This rail joins a wooden box to its legs, one rail along each long side. Datum: the middle of the box's lower edge on that side, 295 mm above the floor.

- Box: a flat side 340 mm long, with an underside that can rest on something up to 4 mm wide.
- Legs: two, 27 mm wide and 16 mm thick, leaning outward 10° toward the floor. Their level tops lie 14 mm below the datum, centred 126.9 mm to each side, and reach 3 mm in under the box. Each has two 6.1 mm bores along its slope, 11 mm apart and 19 mm deep, for 6 x 30 mm dowels.
- Handle post: 25 x 13 mm, against the box in the middle, its foot 14 mm above the datum. It has two bores 11 mm apart and 12 mm deep, for the same dowels.

Loads: 130 N of loaded box on two rails, 100 N of lift from the post, and a 50 N sideways knock at the floor. We build 6,000 a year.

The sideways knock decides the joint with the box. At the floor it has a lever of about 302 mm, and two rails share it. A glued lap 14 mm high and about 270 mm long sees 50 x 302/(2 x 270 x 14²/6) = 0.9 MPa, modest for a long-grain joint in beech.

The rail is 28 mm high and 16 mm thick. Its upper half is rebated 3 mm, so the box stands on a ledge as well as on glue. The 13 mm that remain match the post's foot.

The rail is sawn at 10°, 281 mm long underneath, so its ends carry on the legs' outer edges. The upper corners are rounded 4 mm.

The leg bores follow the slope and go 12 mm deep, which keeps them below the rebate. The post's bores are 19 mm deep from the top edge. All three pairs are drilled in a jig, so that the frame needs no fitting.

The model, in CadQuery:

```python
"""Top rail. The underside is z = 0; the rebate is on the +y side."""

from math import cos, radians, tan
import cadquery as cq

box_z = 295
castor_h, splay = 42, 10
leg_w, leg_t, frame_r = 27, 16, 2
rail_h, rail_lap, rail_ledge, rail_corner = 28, 14, 3, 4  # the base is glued into a rebate of the rail
foot_x = 169
rail_z = box_z + rail_lap - rail_h
leg_h = rail_z - castor_h
leg_top_x = foot_x - leg_h * tan(radians(splay))
rail_l = 2 * leg_top_x + leg_w / cos(radians(splay))
upright_t = leg_t - rail_ledge
pilot_extra = 1
dowel_l = 30
dowel_pitch = 11
dowel_hole = 6.1
dowel_in_rail = 12
dowel_in_foot = 12
dowel_offsets = (-dowel_pitch / 2, dowel_pitch / 2)
rail_dowels = [(s, s * (leg_top_x + x / cos(radians(splay)))) for s in (-1, 1) for x in dowel_offsets]
foot_dowels = [(x, (upright_t - leg_t) / 2) for x in dowel_offsets]

rebate = cq.Workplane("XY", origin=(0, leg_t / 2, rail_h)).box(rail_l, 2 * rail_ledge, 2 * rail_lap)

rail_top_l = rail_l - 2 * rail_h * tan(radians(splay))
front = (
    cq.Workplane("XZ")
    .polyline([(-rail_l / 2, 0), (rail_l / 2, 0), (rail_top_l / 2, rail_h), (-rail_top_l / 2, rail_h)])
    .close()
    .extrude(leg_t / 2, both=True)
    .edges("|Y")
    .edges(">Z")
    .fillet(rail_corner)
)

part = (
    cq.Workplane("XY")
    .box(rail_l, leg_t, rail_h, centered=(True, True, False))
    .edges("|X")
    .fillet(frame_r)
    .cut(rebate)
    .intersect(front)
)

# the rail dowels follow the splay of the legs
for s, x in rail_dowels:
    hole = (
        cq.Workplane("XY", origin=(x, 0, 0))
        .transformed(rotate=(0, -s * splay, 0))
        .circle(dowel_hole / 2)
        .extrude(dowel_in_rail, both=True)
    )
    part = part.cut(hole)

foot_holes = (
    cq.Workplane("XY", origin=(0, 0, rail_h))
    .pushPoints(foot_dowels)
    .circle(dowel_hole / 2)
    .extrude(-(dowel_l - dowel_in_foot + pilot_extra))
)

result = part.cut(foot_holes)
```
